For the hands of a desk-top robot, 600 a year: a finger that lies beside a flat palm and gives the thin forearm some breadth at the wrist. The forearm is a plate 1.6 mm thick with an open slot, 1.9 mm wide and 18.4 mm deep, running in from its wrist edge. Behind the slot's floor the plate continues for more than 20 mm in the same line. The finger crosses the forearm at right angles and is never removed. The palm passes about 5 mm from it at the wrist, and the finger takes knocks when the robot falls.

The forearm's slot asks for a cross lap, so the finger is a flat plate with a matching slot. It is routed from 1.6 mm FR4.

It is 40 mm long. A slot 1.9 mm wide runs 20 mm in from the root and straddles the forearm, while the front 20 mm fill the forearm's own slot and stand out 1.6 mm at the wrist. So long a lap holds the finger in line in spite of 0.3 mm of play, and gives epoxy a good length to grip. Reliefs at the slot's floor let both plates seat.

At its widest the finger is 13.6 mm, so it stands out about 6 mm on each side of the forearm. Towards the tip it narrows to 7.6 mm and widens again. Being flat, it keeps its distance from the palm.

The model, in OpenSCAD:

```openscad
// Finger.

$fn = 96;

T = 1.6;                    // FR4, all plates
PLAY = 0.3;                 // in slots and windows: the sheet strays by 0.16, a routed edge by 0.1
SLOT = T + PLAY;
ROUTER_R = 0.6;             // corners of a routed outline, and the reliefs in its slots
FINGER_LAP = 20;
FINGER = [[0, 3], [2.5, 6.3], [22, 6.8], [30, 3.8], [35, 5.8], [40, 5]];

// A polygon with every corner rounded as the router leaves it.
module outline(corners) {
    offset(r = ROUTER_R)
        offset(r = -2 * ROUTER_R)
            offset(delta = ROUTER_R)
                polygon(corners);
}

// Open slot of a cross lap: its floor is at the origin, with reliefs, and it runs out along +x.
module lap_slot(length = 30) {
    translate([0, -SLOT / 2])
        square([length, SLOT]);
    hull()
        for (y = [-SLOT / 2, SLOT / 2])
            translate([ROUTER_R, y])
                circle(r = ROUTER_R);
}

linear_extrude(height = T)
    difference() {
        outline(concat(
            FINGER,
            [for (i = [len(FINGER) - 1 : -1 : 0]) [FINGER[i][0], -FINGER[i][1]]]
        ));
        translate([FINGER_LAP, 0])
            rotate(180)
                lap_slot();
    }
```
